- Job: carries one joint cartridge of a robot arm, and joins it to the next module at a right angle.
- Datum: cartridge axis, z from the joint's output face, x toward the next module.
- Cartridge: enters from below and bolts to a face at z = 28, with eight M5 on a 128 mm circle from 22.5° and a 4 mm dowel at 65 mm radius, 180°. It is 112 mm across up to z = 86, and needs 94 mm above that, up to z = 165.
- Next module: face at x = 84, axis at z = 108, pilot 112 mm and 2.5 mm high, same screws, dowel on the +z side. A bus with a 12-way plug passes from there to a board at z = 160.
- Cover: at z = 176, eight M3 at 52.5 mm radius (30, 70, 110, 150, 210, 250, 290, 330°).
- The three free sides need M3 mounting points.
- Load: 450 N m of bending.
- Mills have three axes. 60 a year.

Two hollow cylinders that meet at a right angle would take many set-ups on three axes, and a large block. A casting in A356-T6 comes near the final shape, and three-axis work finishes bore, lip, faces and holes.

The barrel is 116 mm outside. Bored to 112 mm, its 2 mm wall has a section modulus of about 20,000 mm³, so 450 N m give about 22 MPa before notches.

The barrel's wall runs on across the neck as a bulkhead, 2.5 to 3 mm thick. It keeps the barrel round, and a 36 mm hatch in it passes the bus. A flat rib stiffens each flank.

Flange roots follow the screw heads. The neck is only 108 mm across, so a 4 mm root radius fits inside them; at the foot there is room for 1 mm. The lip at the top, 6.5 mm thick, takes the cover's threads.

Three pads carry eight M3 threads each. They open into the bore, so accessory screws must be short.

CAD program (CadQuery, mm):

```python
"""Joint housing."""

import math
import cadquery as cq

BRANCH_Z, BRANCH_X = 108, 84  # the side branch's axis and face
LEAD = 0.5  # lead-in chamfers
CLEAR = {3: 3.4, 4: 4.5, 5: 5.5, 6: 6.6, 8: 9}  # ISO 273 medium
FLANGE_R, BARREL_R, PILOT_R, PILOT_H = 70, 58, 56, 2.5
BOLT_R = 64
CLOCK_R = 65
CLOCK_HOLE = 4.2
HOUSING_Z = 28
FOOT_T = 6
BRANCH_T = 7
HOUSING_TOP, ROOM_R, NECK_R, NECK_BORE_R, BLEND, FOOT_ROOT, BRANCH_ROOT = 176, 55.5, 54, 50, 10, 1, 4
BORED_TO, LIP_R, LIP_T, LIP_ROOT, CORE_EDGE = 87, 49, 6.5, 1, 1.5
BULKHEAD_R, HATCH_R, HATCH_Z = 58.5, 18, 139  # the barrel's wall runs on across the neck, with a hatch for the bus
RIB_X, RIB_SIDES = 52.5, (66, -66)  # a flat rib inside each flank of the neck
PAD_R, PAD_W, PAD_TOP, PAD_ROWS, PAD_COLUMN, PAD_SIDES = 62.5, 19, 90, (45, 55, 72, 82), 5, (90, 180, 270)
PAD_CHAMFER = 4
CAP_SCREW_R = 52.5
FLUTES = (30, 70, 110, 150, 210, 250, 290, 330)

CAP_BOLTS = [(CAP_SCREW_R * math.cos(math.radians(a)), CAP_SCREW_R * math.sin(math.radians(a))) for a in FLUTES]

BARREL_AXIS = cq.Plane((0, 0, 0), (-1, 0, 0), (0, 0, 1))  # x points away from the branch
BRANCH_AXIS = cq.Plane((0, 0, BRANCH_Z), (0, 0, -1), (1, 0, 0))
PAD_HOLES = [(y, z) for z in PAD_ROWS for y in (-PAD_COLUMN, PAD_COLUMN)]


def housing_outside(stock=0):
    """Barrel, neck, flanges and pads, with machining stock on the three faces."""
    barrel = (
        cq.Workplane(BARREL_AXIS)
        .workplane(offset=HOUSING_Z - stock)
        .circle(BARREL_R)
        .extrude(HOUSING_TOP - HOUSING_Z + 2 * stock)
    )
    neck = cq.Workplane(BRANCH_AXIS).circle(NECK_R).extrude(BRANCH_X)
    foot = cq.Workplane("XY", origin=(0, 0, HOUSING_Z - stock)).circle(FLANGE_R).extrude(FOOT_T + stock)
    flange = (
        cq.Workplane(BRANCH_AXIS)
        .workplane(offset=BRANCH_X - BRANCH_T)
        .circle(FLANGE_R)
        .extrude(BRANCH_T + stock)
    )
    body = barrel.union(neck).edges("%BSPLINE").fillet(BLEND).union(foot).union(flange)
    for root, radius in (((0, 0, HOUSING_Z + FOOT_T), FOOT_ROOT), ((BRANCH_X - BRANCH_T, 0, BRANCH_Z), BRANCH_ROOT)):
        body = (
            body.edges("%CIRCLE")
            .filter(lambda e: e.radius() < BOLT_R and math.dist(e.Center().toTuple(), root) < 0.01)
            .fillet(radius)
        )
    pad = (
        cq.Workplane("XZ")
        .moveTo(ROOM_R, HOUSING_Z + 1)
        .lineTo(PAD_R, HOUSING_Z + 1)
        .lineTo(PAD_R, PAD_TOP - PAD_CHAMFER)
        .lineTo(PAD_R - PAD_CHAMFER, PAD_TOP)
        .lineTo(ROOM_R, PAD_TOP)
        .close()
        .extrude(PAD_W / 2, both=True)
    )
    for side in PAD_SIDES:
        body = body.union(pad.rotate((0, 0, 0), (0, 0, 1), side))
    return body


def barrel_room(z):
    """The cored room from z up to the lip, less the ribs."""
    room = (
        cq.Workplane(BARREL_AXIS)
        .workplane(offset=z)
        .circle(ROOM_R)
        .extrude(HOUSING_TOP - LIP_T - z)
        .edges(">Z")
        .fillet(LIP_ROOT)
    )
    rib = cq.Workplane("XY", origin=(RIB_X, 0, BORED_TO)).box(
        BARREL_R - RIB_X, 2 * BARREL_R, HOUSING_TOP - BORED_TO, centered=(False, True, False)
    )
    for side in RIB_SIDES:
        room = room.cut(rib.rotate((0, 0, 0), (0, 0, 1), side))
    return room


def neck_room(x):
    """The cored room from the bulkhead out to x, and the hatch."""
    bulkhead = cq.Workplane(BARREL_AXIS).circle(BULKHEAD_R).extrude(HOUSING_TOP)
    hatch = (
        cq.Workplane(cq.Plane((LIP_R, 0, HATCH_Z), (0, 0, 1), (1, 0, 0)))
        .circle(HATCH_R)
        .extrude(x - LIP_R)
    )
    return (
        cq.Workplane(BRANCH_AXIS)
        .circle(NECK_BORE_R)
        .extrude(x)
        .cut(bulkhead)
        .edges("%BSPLINE")
        .fillet(CORE_EDGE)
        .union(hatch)
    )


housing = housing_outside().cut(barrel_room(HOUSING_Z)).cut(neck_room(BRANCH_X))

bore = [
    (0, HOUSING_Z),
    (PILOT_R + LEAD, HOUSING_Z),
    (PILOT_R, HOUSING_Z + LEAD),
    (PILOT_R, BORED_TO),
    (LIP_R, BORED_TO),
    (LIP_R, HOUSING_TOP),
    (0, HOUSING_TOP),
]
housing = housing.cut(cq.Workplane("XZ").polyline(bore).close().revolve(360, (0, 0, 0), (0, 1, 0)))

face = cq.Workplane("YZ", origin=(BRANCH_X, 0, BRANCH_Z))
housing = (
    housing.cut(face.circle(PILOT_R).extrude(-(PILOT_H + LEAD)))
    .cut(
        cq.Workplane("YZ", origin=(BRANCH_X, 0, BRANCH_Z))
        .polarArray(BOLT_R, 22.5, 360, 8)
        .circle(CLEAR[5] / 2)
        .extrude(-BRANCH_T)
    )
    .cut(
        cq.Workplane("YZ", origin=(BRANCH_X, 0, BRANCH_Z + CLOCK_R))
        .circle(CLOCK_HOLE / 2)
        .extrude(-BRANCH_T)
    )
    .cut(
        cq.Workplane("XY", origin=(0, 0, HOUSING_Z))
        .polarArray(BOLT_R, 22.5, 360, 8)
        .circle(CLEAR[5] / 2)
        .extrude(FOOT_T)
    )
    .cut(cq.Workplane("XY", origin=(-CLOCK_R, 0, HOUSING_Z)).circle(CLOCK_HOLE / 2).extrude(FOOT_T))
    .cut(
        cq.Workplane("XY", origin=(0, 0, HOUSING_TOP - LIP_T))
        .pushPoints(CAP_BOLTS)
        .circle(3 / 2)
        .extrude(LIP_T)
    )
)

pad_drills = cq.Workplane("YZ", origin=(PAD_R, 0, 0)).pushPoints(PAD_HOLES).circle(3 / 2).extrude(-9)
for side in PAD_SIDES:
    housing = housing.cut(pad_drills.rotate((0, 0, 0), (0, 0, 1), side))

result = housing
```
